At the rear end of a sliding steel carriage something has to hold the back of a welding gun body.

- The carriage there is 32 mm wide and 12 mm thick; the last 16 mm of its length are free, and so is a 6 mm chamfer under the gun body's rear edge.
- The gun body is held by one M8 screw on the centre line, parallel to the carriage and 40 mm above its top.
- As the gun opens, up to 1,000 N acts lengthwise at that screw.
- The gun body lies in front; nothing stands behind.
- It works in a weld shop, among spatter and oil.
- Quantity: 150 a year.

A plain plate standing across the carriage is enough. In mild steel it can be welded straight to the carriage, with a fillet along its front and its back, and it needs no screws in a tail that has little room for them.

I take the carriage's full width of 32 mm, and 10 mm of thickness. With 1,000 N at 40 mm the foot sees 40 N m on 533 mm³, or 75 MPa, a third of yield. The 10 mm also give the M8 thread more than a diameter of length, so no nut is needed.

The plate is 52 mm high, which leaves 8 mm of steel above the hole. It is milled from flat bar, with 3 mm radii on the upper corners, and oiled against rust after welding.

The part in FreeCAD (millimetres):

```python
"""Upright, drawn lying on its front face: y = 0 is the foot on the carriage's top, y points up and z to the rear."""

import FreeCAD as App
import Part
from FreeCAD import Vector

POST_T = 10
POST_R = 3
TAIL_W = 32
UPRIGHT_H = 52
UPRIGHT_HOLE_H = 40


def stop_plate(width, height, thickness):
    plate = Part.makeBox(width, height, thickness, Vector(-width / 2, 0, 0))
    top_corners = [
        e for e in plate.Edges
        if abs(e.CenterOfMass.y - height) < 1e-4 and abs(e.CenterOfMass.z - thickness / 2) < 1e-4
    ]
    return plate.makeFillet(POST_R, top_corners)


upright = stop_plate(TAIL_W, UPRIGHT_H, POST_T)
hole = Part.makeCylinder(8 / 2, POST_T + 2, Vector(0, UPRIGHT_HOLE_H, -1))

result = upright.cut(hole)
Part.show(result)
```
